- Carries the field of a two-pole, three-phase motor: 220 V a phase, 200 Hz, 0.56 N m.
- Outside: sits in an aluminium housing bored 55 H7, which can run 65 K above its cold state. The core must stay tight there and pass its heat out.
- Inside: a rotor 29.5 mm across and 90 mm long turns at up to 12,000 rpm. It can bow by 0.02 mm.
- Winding: six coils of 84 turns, 0.53 mm wire, two coils in series a phase; each coil side lies in its own slot with a 0.2 mm liner.
- Room along the axis: 96 mm between the end turns.
- 2,000 pieces a year.

Six coils have twelve sides, so there are 12 slots. At 200 Hz solid iron would overheat from eddy currents. The core is therefore stamped from 0.35 mm M270-35A sheet, interlocked into a 90 mm stack, with its fits ground.

The flux is 220 / (4.44 × 200 × 168 × 0.97) = 1.5 mWb. Parallel teeth 3 mm wide then peak at about 1.5 T, and the 5.3 mm ring behind the slots carries about 1.6 T, so neither wastes steel. Each slot has about 45 mm², of which the copper fills 18.5 mm², or 0.41. Its mouth is 2 mm wide.

The 30 mm bore leaves a 0.25 mm air gap, well over the rotor's bow. The outside is 55.08 mm, 0.08 mm tight. The warm housing takes 55 × 11.5e-6 × 65 = 0.04 mm of that and leaves half. With the bore at the top of H7, 0.03 mm larger, 0.01 mm is left.

The part in CadQuery (millimetres):

```python
"""Stator core."""

import math
import cadquery as cq

BORE = 55
STATOR_FIT = 0.08
CORE_L = 90
STATOR_BORE = 30
SLOTS, TOOTH, SLOT_IN, SLOT_OUT, SLOT_MOUTH, SLOT_R = 12, 3, 15.8, 22.2, 2, 1


def slot_half(radius):
    """Half the width of a slot between parallel teeth."""
    return radius * math.tan(math.pi / SLOTS) - TOOTH / 2 / math.cos(math.pi / SLOTS)


def slot(start):
    """A slot along +X from the radius start."""
    return (
        cq.Workplane("XY")
        .polyline([(r, s * slot_half(r)) for r, s in ((start, -1), (SLOT_OUT, -1), (SLOT_OUT, 1), (start, 1))])
        .close()
        .extrude(CORE_L)
        .edges("|Z")
        .edges(">X")
        .fillet(SLOT_R)
    )


core = (
    cq.Workplane("XY")
    .circle((BORE + STATOR_FIT) / 2)
    .circle(STATOR_BORE / 2)
    .extrude(CORE_L)
)

mouth = (
    cq.Workplane("XY")
    .center(SLOT_IN, 0)
    .box(3, SLOT_MOUTH, CORE_L, centered=(True, True, False))
)
opening = slot(SLOT_IN).union(mouth)

for i in range(SLOTS):
    core = core.cut(opening.rotate((0, 0, 0), (0, 0, 1), i * 360 / SLOTS))

result = core
```
